This roof closes a control housing, 349 mm deep and 141 mm wide, that stands against the left side of a benchtop oven and encloses mains wiring. From its rear top corner at the cabinet, three screws into the cabinet's side lie 40, 150 and 260 mm forward and 27 mm down, two screws of the outer side cover lie 40 and 309 mm forward and 10.5 mm down, and hose tubes of 9.53 and 6.35 mm rise 301.3 mm forward, 42.1 and 92.9 mm out. The rear wall ends 20 mm down; at the outer front a corner post and the frame's upright face before it, 15 mm wide and together 20 mm deep, end 12.6 mm down; the control panel stands 24 mm behind the front, its flange along the cabinet begins 285 mm forward and 15.6 mm down, and a sill 15 mm down covers the recess up to 8 mm from the front. It sees only handling loads and room air; 600 a year.

The roof has to join every wall of the housing, so it is one sheet of 1.2 mm DC01 with a flange on each side, laser cut, folded and powder coated after welding. At 600 a year that needs no press tool.

Each flange is as deep as its neighbour asks. Along the cabinet it is 36 mm, because the screws lie 27 mm down. On the outer side 20 mm is enough for the cover's screws, which cut their thread in 3.2 mm holes, and at the rear 20 mm meets the wall edge to edge for welding.

The front is folded twice: a face 15 mm high frames the recessed panel, and a lip turns back 8 mm to meet the sill, so no raw edge faces the user. Toward the front both side flanges are cut back to 12.6 mm, on the outside for the corner post and on the inside to clear the panel's flange by 2 mm.

The hose tubes pass through holes of 11.5 and 8 mm. With 0.8 mm or more all round, the roof does not push them out of line.

The part in build123d (millimetres):

```python
"""Housing top. x runs forward from the housing's rear, y = 0 is the cabinet's side with the housing toward -y, and z = 0 is the bench: the rear top corner at the cabinet is (0, 0, 414)."""

from build123d import *

X, Y, Z = Vector(1, 0, 0), Vector(0, 1, 0), Vector(0, 0, 1)
SIDES = (-1, 1)
SHEET = 1.2
BEND = 2 * SHEET  # outside radius
PILOT = 3.2  # for ST4.2 tapping screws
CLEAR = {3: 3.4, 4: 4.5, 4.2: 4.8, 5: 5.5, 6: 6.6, 6.35: 7, 8: 9}
FOOT_H = 12
HEIGHT = 402
TOP = FOOT_H + HEIGHT
MID_Z = FOOT_H + HEIGHT / 2
SCREW_EDGE = 10.5
HOUSING_D, HOUSING_W, FRAME, RECESS = 349, 141, 15, 24
HOUSING_FLANGE, INNER_FLANGE = 20, 36
FRAME_LIP = 8  # of roof and floor, as far as a gooseneck punch reaches; a sill welded on flush to each makes the rest
PANEL_X, PANEL_W = HOUSING_D - RECESS, HOUSING_W - FRAME
PANEL_FLANGES = (20, 40)  # at the post and at the cabinet
COVER_SCREW_OUT, COVER_SCREW_UP = 134.5, 160
COVER_SCREWS = [(a * COVER_SCREW_OUT, b * (HEIGHT / 2 - SCREW_EDGE)) for a in SIDES for b in SIDES]
COVER_SCREWS += [(a * (HOUSING_D / 2 - SCREW_EDGE), b * COVER_SCREW_UP) for a in SIDES for b in (-1, 0, 1)]
COVER_POINTS = [(HOUSING_D / 2 + u, -HOUSING_W, MID_Z + v) for u, v in COVER_SCREWS]
HOUSING_SCREW_XS, HOUSING_SCREW_EDGE = (40, 150, 260), 27
HOUSING_SCREWS = [(x, 0, z) for x in HOUSING_SCREW_XS for z in (FOOT_H + HOUSING_SCREW_EDGE, TOP - HOUSING_SCREW_EDGE)]
PANEL_MID = -67.5
VALVE_Z, VALVE_PITCH = 362, 50.8
VACUUM_AT, VENT_AT = (PANEL_MID + VALVE_PITCH / 2, VALVE_Z), (PANEL_MID - VALVE_PITCH / 2, VALVE_Z)
RISER_BACK = 22.5
VACUUM_HOSE_HOLE = 11.5
VENT_HOSE_HOLE = 8
VALVE_X = PANEL_X - SHEET
RISER_X = VALVE_X - RISER_BACK


def seat(point, way=Z, across=None):
    """A place whose z axis points along way and whose x axis lies along across."""
    return Plane(origin=point, x_dir=across, z_dir=way).location


def slab(xs, ys, zs, mode=Mode.ADD):
    with Locations((min(xs), min(ys), min(zs))):
        Box(*(abs(b - a) for a, b in (xs, ys, zs)), align=Align.MIN, mode=mode)


def holes(points, way, d, depth=5):
    with Locations(*[seat(p, way) for p in points]):
        Hole(d / 2, depth)


def flange(a, b, inward, up, height, t=SHEET, radius=None, mitre=(0, 0), ears=0):
    """A square bend and its leg along the outside edge a-b. The face it is folded from lies toward inward.
    mitre cuts the leg's ends back; ears lengthen them to close a box corner."""
    a, b, outer = Vector(a), Vector(b), (radius or t) + t
    along, length = (b - a).normalized(), (b - a).length
    with BuildPart() as fold:
        with BuildSketch(Plane(a + (inward + up) * outer, x_dir=inward, z_dir=inward.cross(up))):
            Circle(outer)
            Circle(outer - t, mode=Mode.SUBTRACT)
            Rectangle(outer, outer, align=Align.MAX, mode=Mode.INTERSECT)
        extrude(amount=length, dir=along)
        with BuildSketch(Plane(a, x_dir=along, z_dir=along.cross(up))):
            Polygon((-ears, outer), (length + ears, outer), (length + ears - mitre[1], height), (mitre[0] - ears, height), align=None)
        extrude(amount=t, dir=inward)
    return fold.part


def housing_end(z, inside):
    """Roof or floor of the housing: three flanges, and a lip that turns back to frame the panel."""
    y0, y1, x1, lip = BEND - HOUSING_W, -BEND, HOUSING_D - BEND, FRAME - BEND
    ears = SHEET - 0.15
    with BuildPart() as end:
        slab((BEND, x1), (y0, y1), (z, z + inside.Z * SHEET))
        add(flange((BEND, -HOUSING_W, z), (x1, -HOUSING_W, z), Y, inside, HOUSING_FLANGE, ears=ears))
        add(flange((BEND, 0, z), (x1, 0, z), -Y, inside, INNER_FLANGE, ears=ears))
        beyond = (z + inside.Z * lip, z + inside.Z * INNER_FLANGE)
        slab((HOUSING_D - HOUSING_FLANGE, HOUSING_D), (-HOUSING_W, y0), beyond, Mode.SUBTRACT)  # for the post
        slab((PANEL_X - PANEL_FLANGES[1] - 2, HOUSING_D), (y1, 0), beyond, Mode.SUBTRACT)  # for the panel's flange
        add(flange((0, y0, z), (0, y1, z), X, inside, HOUSING_FLANGE, ears=ears))
        add(flange((HOUSING_D, y0, z), (HOUSING_D, y1, z), -X, inside, lip, ears=ears))
        add(flange((HOUSING_D, 0.2 - PANEL_W, z + inside.Z * FRAME), (HOUSING_D, y1, z + inside.Z * FRAME), -inside, -X, FRAME_LIP))
        holes(COVER_POINTS, Y, PILOT)
        holes(HOUSING_SCREWS, Y, CLEAR[4.2])
    return end.part


with BuildPart() as top:
    add(housing_end(TOP, -Z))
    holes([(RISER_X, VACUUM_AT[0], TOP)], Z, VACUUM_HOSE_HOLE)
    holes([(RISER_X, VENT_AT[0], TOP)], Z, VENT_HOSE_HOLE)

result = top.part
```
